An outdoor meter cabinet needs a roof that sheds rain and also hangs the whole cabinet, up to 60 kg, on a 610 mm long wall rail. Measured from the box's left side (x), the covers' face (y) and the lower edge (z), the box's sides stand at x 0 and 725 and end at z 990, seven round pads on its back reach y 198.5 at z 976, the wall is y 200, and the rail takes a hanging edge at z 950; the covers end at z 988 and are lowered up to 20 mm to come out. Two hubs for 2 to 4 in conduit, each with a 100 mm opening and four M6 screws on a 102 mm square, stand at x 493 and 636, y 129, more conduits may be drilled at x 49, 144, 239, 334, y 152 and x 49, 144, y 61, and 3,000 caps are needed yearly.

The roof and the hanger can be one bent sheet, so the cap is 1.5 mm galvanised steel, punched, bent and powder coated, which suits 3,000 a year.

At the rear it turns down 43 mm to the rail. The box's pads are welded to this flange, so the weight goes straight down it: 589 N / (610 x 1.5) = 0.6 MPa.

In front it hangs 16.5 mm over the covers' top edges. That keeps rain out, and a cover lowered by 20 mm still comes free. A lip at its foot stands 10 mm forward and throws the drips clear of the covers. The side skirts lap the box's sides from outside.

The rim of each hub opening is raised 3 mm, so water lying on the roof doesn't run over it. The hub screws get tapped collars that point down, as plain 1.5 mm sheet holds too little thread. Six shallow punch marks show where further conduits may be drilled.

The model, in CadQuery:

```python
"""Cap. Top face on z = 0."""

import cadquery as cq

SIDES = (-1, 1)
WIDTH = 725
SHEET = 1.5  # 16 gauge; inside bend radii are one thickness
BEND = 2 * SHEET  # outside radius
WALL_Y = 200
COLLAR = 1.4  # height of extruded, tapped holes: with the sheet, 2.9 turns of M6
CAP_FRONT, CAP_SKIRT, CAP_DRIP, CAP_HOOK = 5, 21.5, 10, 43
HUB_AT = [(x, 129) for x in (493, 636)]  # for 2 to 4 in conduit hubs
HUB_SEAT, HUB_SEAT_H, HUB_HOLE, HUB_SCREWS = 104, 3, 100, 102
HUB_SCREW_AT = [(x + i * HUB_SCREWS / 2, y + j * HUB_SCREWS / 2) for x, y in HUB_AT for i in SIDES for j in SIDES]
MARK, MARK_H, MARK_X, MARK_PITCH = 3, 0.3, 49, 95
MARK_AT = [(MARK_X + k * MARK_PITCH, y) for y, count in ((152, 4), (61, 2)) for k in range(count)]  # punch marks for more conduits


def discs(spots, d, z0, z1, draft=0):
    """Upright discs from z0 up to z1; with draft they narrow upwards."""
    return cq.Workplane("XY", origin=(0, 0, z0)).pushPoints(spots).circle(d / 2).extrude(z1 - z0, taper=draft)


lip = SHEET - CAP_SKIRT
front, rear = BEND - CAP_FRONT, WALL_Y - BEND

# rear hook, top, front skirt and drip edge
cap = (
    cq.Workplane("YZ", origin=(-SHEET, 0, 0))
    .moveTo(WALL_Y, -CAP_HOOK)
    .lineTo(WALL_Y, -BEND)
    .tangentArcPoint((-BEND, BEND))
    .lineTo(front, 0)
    .tangentArcPoint((-BEND, -BEND))
    .lineTo(-CAP_FRONT, lip + SHEET)
    .tangentArcPoint((-SHEET, -SHEET))
    .lineTo(-CAP_FRONT - CAP_DRIP, lip)
    .lineTo(-CAP_FRONT - CAP_DRIP, lip - SHEET)
    .lineTo(-CAP_FRONT - SHEET, lip - SHEET)
    .tangentArcPoint((BEND, BEND))
    .lineTo(-CAP_FRONT + SHEET, -BEND)
    .tangentArcPoint((SHEET, SHEET))
    .lineTo(rear, -SHEET)
    .tangentArcPoint((SHEET, -SHEET))
    .lineTo(WALL_Y - SHEET, -CAP_HOOK)
    .close()
    .extrude(WIDTH + 2 * SHEET)
)

# corner reliefs
reliefs = (
    cq.Workplane("XZ", origin=(0, WALL_Y, 0))
    .pushPoints([(0, -SHEET), (WIDTH, -SHEET)])
    .rect(BEND, BEND)
    .extrude(WALL_Y + CAP_FRONT)
)

# top and side skirts
sides = (
    cq.Workplane("XZ", origin=(0, rear, 0))
    .moveTo(WIDTH + SHEET, -CAP_SKIRT)
    .lineTo(WIDTH + SHEET, -BEND)
    .tangentArcPoint((-BEND, BEND))
    .lineTo(SHEET, 0)
    .tangentArcPoint((-BEND, -BEND))
    .lineTo(-SHEET, -CAP_SKIRT)
    .lineTo(0, -CAP_SKIRT)
    .lineTo(0, -BEND)
    .tangentArcPoint((SHEET, SHEET))
    .lineTo(WIDTH - SHEET, -SHEET)
    .tangentArcPoint((SHEET, -SHEET))
    .lineTo(WIDTH, -CAP_SKIRT)
    .close()
    .extrude(rear - front)
)
cap = cap.cut(reliefs).union(sides)

# raised hub seats with 45 degree walls
seats = discs(HUB_AT, HUB_SEAT + 2 * HUB_SEAT_H, 0, HUB_SEAT_H, draft=45)
cap = cap.union(seats).cut(seats.translate((0, 0, -SHEET)))
cap = cap.cut(discs(HUB_AT, HUB_HOLE, 0, HUB_SEAT_H))

# extruded, tapped holes: the collar stands below the sheet
cap = cap.union(discs(HUB_SCREW_AT, 6 + SHEET, -SHEET - COLLAR, -SHEET))
cap = cap.cut(discs(HUB_SCREW_AT, 6, -SHEET - COLLAR, 0))

cap = cap.union(discs(MARK_AT, MARK, 0, MARK_H))
cap = cap.cut(discs(MARK_AT, MARK, -SHEET, MARK_H - SHEET))

result = cap
```
